Some of a cover's intake slots lie on the wrong side of the fan wall, where the fan's own outlet would blow straight out of them. Close them off into a pocket that opens only through that wall.

Coordinates: x from the centreline, y forward from the rear, z from the front plate's lower edge. The fan wall's rear face is at y 353, with M3 holes at x 28, z 30 and 147. The slots lie between y 318 and 353, from x 24 to the cover's side at x 99.8. The fan reaches x 16. The tray floor is at z 16.1, its lip's inner face at x 98.7 and the lip's top at z 33.1; the cover's underside is at z 160.9. A runner formed in the tray floor leaves a groove along y, centred on x 63: 5 mm deep, 21 wide at the top and 15 at the bottom.

A tie bar's tongue ends at y 316, with an M3 hole at x 82, z 148, and needs a thread here. A 16-way snap-in connector goes through at x 48, z 38; its cut-out is 7.2 wide and 25.2 high. Hand forces only. 600 yearly.

Two bends in one strip make the whole pocket: a flange against the fan wall, a side at x 21, and a cross wall at y 316 to 317. The side stands 4.5 mm from the fan and 2.5 mm from the first slots. The cross wall just fits between the tie bar's tongue and the first row of slots.

With only air pressure and hand forces to carry, 1 mm DC01 steel will do. It is laser-cut, which also makes the connector's cut-out, and zinc-plated after bending.

The edges stop 0.5 mm short of floor, cover and tray lip, so the cover goes on without scraping. Some air leaks there, and I accept that rather than add a seal. But above the lip a straight outer edge would leave 1.6 mm to the cover's side over a height of 127 mm, a slit of about 200 mm² into the pocket. So from z 33.6 up, the cross wall's outer edge steps out from x 98.2 to 99.3, with its top corner rounded to 1 mm. That leaves 0.5 mm to the cover's side too.

Over the runner's groove, though, a straight lower edge would stand 5.5 mm above the tray and leave a hole of about 90 mm² into the pocket. So the cross wall's lower edge has a tongue centred on x 63, 5 mm deep, 20 wide at its root and 14 at its tip. The laser cuts it with the outline, and it clears the groove by at least 0.5 mm.

Clinch nuts take the two fan-wall screws and the tie bar's screw.

The part in OpenSCAD (millimetres):

```openscad
// Baffle.

$fn = 96;

T = 1;
BEND_R = 1;
FLANGE = 14;
SCREW_IN = 7;
CLINCH_M3 = 4.2;
W = 201.6;
H = 146.8;
PLATE_H = 177;
BOTTOM = (PLATE_H - H) / 2;
TOP = (PLATE_H + H) / 2;
FLOOR = BOTTOM + T;
CEILING = TOP - T;
TRAY_X = W / 2 - T - 0.1;
TRAY_LIP = 18;
RUNNER_X = 63;
RUNNER_TONGUE = [20, 14, 5]; // width at root, width at tip, depth
CORNER_R = 1;
BULKHEAD_Y = 353;
BAFFLE_X = 21;
BAFFLE_Y = 316;
BAFFLE_SCREW_Z = [30, 147];
LOOM_X = 48;
LOOM_Z = 38;
LOOM_CUT = [7.2, 25.2];
WALL_TOP = 154;
BAR_TONGUE_X = 82;

y = BULKHEAD_Y - T / 2;  // middle of the flange's sheet
face = BAFFLE_Y + T / 2; // middle of the face's sheet
end = W / 2;             // the strip is drawn to here, then trimmed to its outline
left = BAFFLE_X - T;     // clear of the side
low = FLOOR + T / 2;
high = CEILING - T / 2;
step = BOTTOM + TRAY_LIP + T / 2; // the face is wider from here up
lip_edge = TRAY_X - 1.5 * T;      // its outer edge beside the tray's lip
cover_edge = W / 2 - 1.5 * T;     // and beside the cover
eps = 0.1;

// The area within the bends, rounded by r about their centres, open to the right at x = to.
module within(r, to) {
    bend = BEND_R + T / 2;
    hull()
        for (cy = [face + bend, y - bend])
            translate([BAFFLE_X + bend, cy]) {
                circle(r);
                translate([0, -r]) square([to - BAFFLE_X - bend, 2 * r]);
            }
}

// Bent sheet: a short flange, the side and the long face.
module section() {
    difference() {
        within(BEND_R + T, end);
        within(BEND_R, end + eps);
        translate([BAFFLE_X + FLANGE, face + T])
            square([end - BAFFLE_X - FLANGE + eps, y - face]);
    }
}

// The part's outline in x and z, with a tongue into the runner's groove and a step out over the tray's lip.
module outline() {
    root = RUNNER_TONGUE[0] / 2;
    tip = RUNNER_TONGUE[1] / 2;
    polygon([
        [left, low],
        [RUNNER_X - root, low],
        [RUNNER_X - tip, low - RUNNER_TONGUE[2]],
        [RUNNER_X + tip, low - RUNNER_TONGUE[2]],
        [RUNNER_X + root, low],
        [lip_edge, low],
        [lip_edge, step + T],
        [left, step + T]
    ]);
    hull() {
        translate([left, step]) square([cover_edge - left, T]);
        translate([left, high - T]) square([T, T]);
        translate([cover_edge - CORNER_R, high - CORNER_R]) circle(CORNER_R);
    }
}

// A hole along y, centred in the sheet.
module pierce(place, d) {
    translate(place) rotate([90, 0, 0]) cylinder(d = d, h = 3 * T, center = true);
}

module window(place, size) {
    translate(place) cube([size[0], 6 * T, size[1]], center = true);
}

difference() {
    intersection() {
        linear_extrude(PLATE_H) section();
        translate([0, BULKHEAD_Y + T, 0]) rotate([90, 0, 0])
            linear_extrude(BULKHEAD_Y - BAFFLE_Y + 2 * T) outline();
    }
    window([LOOM_X, BAFFLE_Y, LOOM_Z], LOOM_CUT);
    pierce([BAR_TONGUE_X, face, WALL_TOP + T - SCREW_IN], CLINCH_M3);
    for (z = BAFFLE_SCREW_Z)
        pierce([BAFFLE_X + SCREW_IN, y, z], CLINCH_M3);
}
```
